- Meets obstacles at the front of a robotic mower and reports the touch.
- Datum: x from the midline, y forward of the drive axle, z above the lawn.
- Mounts: two piers at x ±75, underside z 47, y 207 to 272. Each has guide bosses 6.9 across at y 216 and 244, ending at z 33.8, closed by 11 mm washers.
- Springs: 6.6 across, one per pier, pushing forward from y 253.5 and 16.5 long at rest; 4.5 N each, 11 N after 5 mm. Each bears on a finger of its pier, 6 wide, from y 250.5 to 253.5 and down to z 37.4.
- Magnets: 6 x 3, at (±75, 231.5), tops at z 46.2.
- Body: its lower edge is at z 72 at the nose, y 327. A caster sweeps radius 50 about y 262.
- Motion: 5 mm rearward; either side must also yield alone.
- Impact: 7.5 kg at 0.35 m/s, 0.46 J.
- Sun and wet grass; 30,000 a year.

The springs absorb only 0.08 of the 0.46 J, so the bumper itself must take hard stops. PP bends without cracking, but in the sun only as a UV-stabilised grade; plain PP turns brittle there.

It is a curved band, 295 wide, with its nose at y 346, 19 mm ahead of the body. It stands from z 34 to 71, just under the body's edge. The band is 14 deep but hollow from below: two walls of 3.5 mm under a closed top, tied by seven ribs. That gives stiffness without a thick section that would sink.

Two arms 25 wide reach back under the piers. Their plates are 3 thick, and rails on them run 0.3 below the piers to keep the band level. Each arm also has a trough for its spring and a seat for its magnet.

Slots 11.9 long round the bosses give the 5 mm of travel. The front ones are 7.3 wide and guide. The rear ones are 9.3, so the bumper can swing and one side yields alone. The washers overlap those by only 0.85 a side at rest, and by about nothing on one side at full swing.

The model, in CadQuery:

```python
"""Bumper."""

import math
import cadquery as cq

DRAFT = 0.6
WALL = 3
SHELL_T = 3.5
HALL_PITCH = 28
HALL_OFFSET = 3
BUMPER_X, BUMPER_NOSE, BUMPER_WIDEST_Y, BUMPER_END_Y = 147.5, 346, 160, 130
BUMPER_Z, BUMPER_TOP, BUMPER_T = 34, 71, 14
BUMP_TRAVEL, PIER_X, PIER_W, PIER_Y, PIER_Z = 5, 75, 27, (207, 272), 47
GUIDE_Y = 230
GUIDE_D = 7
FINGER_Y = 253.5
BUMP_SPRING_L = 16.5
BUMP_MAGNET_Y, BUMP_YAW = GUIDE_Y + HALL_OFFSET - 1.5, 2  # the rear slots are wider by the second, so that one side can give alone
SIDES = (-1, 1)


def slope(degrees):
    return math.tan(math.radians(degrees))


def block(x0, x1, y0, y1, start, end, radius=0):
    """A rectangle with rounded corners, drawn up from start to end and narrowing by the draft."""
    face = cq.Sketch().rect(x1 - x0, y1 - y0)
    if radius:
        face = face.vertices().fillet(radius)
    return (
        cq.Workplane("XY", origin=((x0 + x1) / 2, (y0 + y1) / 2, start))
        .placeSketch(face)
        .extrude(end - start, taper=DRAFT)
    )


def post(x, y, d, start, end):
    """Round, d across at start, narrowing toward end."""
    length = abs(end - start)
    return cq.Workplane(
        obj=cq.Solid.makeCone(
            d / 2, d / 2 - length * slope(DRAFT), length, cq.Vector(x, y, start), cq.Vector(0, 0, end - start)
        )
    )


def guides():
    """Where the piers' bosses pass through the bumper's arms."""
    return [(side * PIER_X, GUIDE_Y + end * HALL_PITCH / 2) for side in SIDES for end in SIDES]


def bumper_radii(inset):
    """The half axes of the bumper's outer ellipse, moved in by inset."""
    return BUMPER_X - inset, BUMPER_NOSE - BUMPER_WIDEST_Y - inset


def bumper_side(inset, end, radius, z, side):
    """One long side of the band and its two end roundings; side is 1 for the outer, -1 for the inner.

    Returns the edges and the x at which the roundings meet the straight ends.
    """
    a, b = bumper_radii(inset)

    def normal(t):
        nx, ny = b * math.cos(t), a * math.sin(t)
        size = math.hypot(nx, ny)
        return nx / size, ny / size

    # the angle on the ellipse where the rounding touches it
    low, high = -1.0, 0.5
    for _ in range(60):
        t = (low + high) / 2
        if BUMPER_WIDEST_Y + b * math.sin(t) - side * radius * normal(t)[1] < end + radius:
            low = t
        else:
            high = t

    nx, ny = (side * n for n in normal(t))
    px, py = a * math.cos(t), BUMPER_WIDEST_Y + b * math.sin(t)
    cx, cy = px - radius * nx, end + radius
    size = math.hypot(nx, ny - 1)
    mx, my = cx + radius * nx / size, cy + radius * (ny - 1) / size

    turn = math.degrees(t)
    edges = [
        cq.Edge.makeEllipse(
            a,
            b,
            pnt=cq.Vector(0, BUMPER_WIDEST_Y, z),
            dir=cq.Vector(0, 0, 1),
            xdir=cq.Vector(1, 0, 0),
            angle1=angle1,
            angle2=angle2,
        )
        for angle1, angle2 in ((turn, 90), (90, 180 - turn))
    ]
    right, left = (
        cq.Edge.makeThreePointArc(cq.Vector(s * px, py, z), cq.Vector(s * mx, my, z), cq.Vector(s * cx, end, z))
        for s in (1, -1)
    )
    return [right, *edges, left], cx


def bumper_band(outer, inner, end, radius, z0, z1):
    """A U-shaped band between two insets, with rounded ends, that narrows upward."""
    def at(z):
        lean = (z - z0) * slope(DRAFT)
        y = end + lean
        outside, x_out = bumper_side(outer + lean, y, radius, z, 1)
        inside, x_in = bumper_side(inner - lean, y, radius, z, -1)
        left, right = (cq.Edge.makeLine(cq.Vector(s * x_out, y, z), cq.Vector(s * x_in, y, z)) for s in SIDES)
        return cq.Wire.assembleEdges([*outside, left, *reversed(inside), right])

    return cq.Workplane(obj=cq.Solid.makeLoft([at(z0), at(z1)], True))


def bumper_room():
    room = bumper_band(SHELL_T, BUMPER_T - SHELL_T, BUMPER_END_Y + SHELL_T, 1.5, BUMPER_Z, BUMPER_TOP - SHELL_T)
    foot = BUMPER_Z + 6
    half = 1 - (BUMPER_TOP - foot) * slope(DRAFT)
    rib = (
        cq.Workplane("XZ", origin=(0, 220, 0))
        .polyline([(-half, foot), (half, foot), (1, BUMPER_TOP), (-1, BUMPER_TOP)])
        .close()
        .extrude(120)
    )
    for turn in range(-75, 76, 25):
        room = room.cut(rib.rotate((0, 0, 0), (0, 0, 1), turn).translate((0, BUMPER_WIDEST_Y, 0)))
    return room


def make_bumper():
    plate = BUMPER_Z + WALL
    rail = PIER_Z - 0.3
    seat = FINGER_Y + BUMP_SPRING_L
    bumper = bumper_band(0, BUMPER_T, BUMPER_END_Y, 3.5, BUMPER_Z, BUMPER_TOP).edges(">Z").fillet(3)

    # two arms with rails, a spring trough and a magnet seat
    x0, x1 = PIER_X - PIER_W / 2 + 1, PIER_X + PIER_W / 2 - 1
    within = (
        cq.Workplane("XY", origin=(0, BUMPER_WIDEST_Y, BUMPER_Z))
        .ellipse(*bumper_radii(BUMPER_T - 2))
        .extrude(BUMPER_TOP - BUMPER_Z)
    )
    arm = block(x0, x1, PIER_Y[0] - 1, BUMPER_NOSE, BUMPER_Z, plate, radius=2)
    for x in (x0 + 1.4, x1 - 1.4):
        arm = arm.union(block(x - 1.1, x + 1.1, PIER_Y[0] + 3, BUMPER_NOSE - 3, plate, rail))
    for side in SIDES:
        x = PIER_X + side * 4.7
        arm = arm.union(block(x - 1, x + 1, FINGER_Y + 1, seat + 1, plate, rail - 0.2))
    arm = (
        arm.union(block(x0 + 1.4, x1 - 1.4, seat - 0.05, seat + 2.2, plate, rail - 0.1))
        .union(post(PIER_X, BUMP_MAGNET_Y, 9.4, plate, rail - 0.5))
        .cut(cq.Workplane("XY", origin=(PIER_X, BUMP_MAGNET_Y, rail - 3.5)).circle(5.91 / 2).extrude(3.5))
        .cut(post(PIER_X, BUMP_MAGNET_Y, 4.6, rail, plate))
        .intersect(within)
    )
    bumper = bumper.union(arm).union(arm.mirror("YZ"))

    for x, y in guides():
        slot = (
            cq.Workplane("XY", origin=(x, y + BUMP_TRAVEL / 2, BUMPER_Z))
            .rect(GUIDE_D + 0.3 + (BUMP_YAW if y < GUIDE_Y else 0), GUIDE_D + BUMP_TRAVEL - 0.1)
            .extrude(WALL)
            .edges("|Z")
            .fillet(GUIDE_D / 2)
        )
        bumper = bumper.cut(slot)
    return bumper.cut(bumper_room())


result = make_bumper()
```
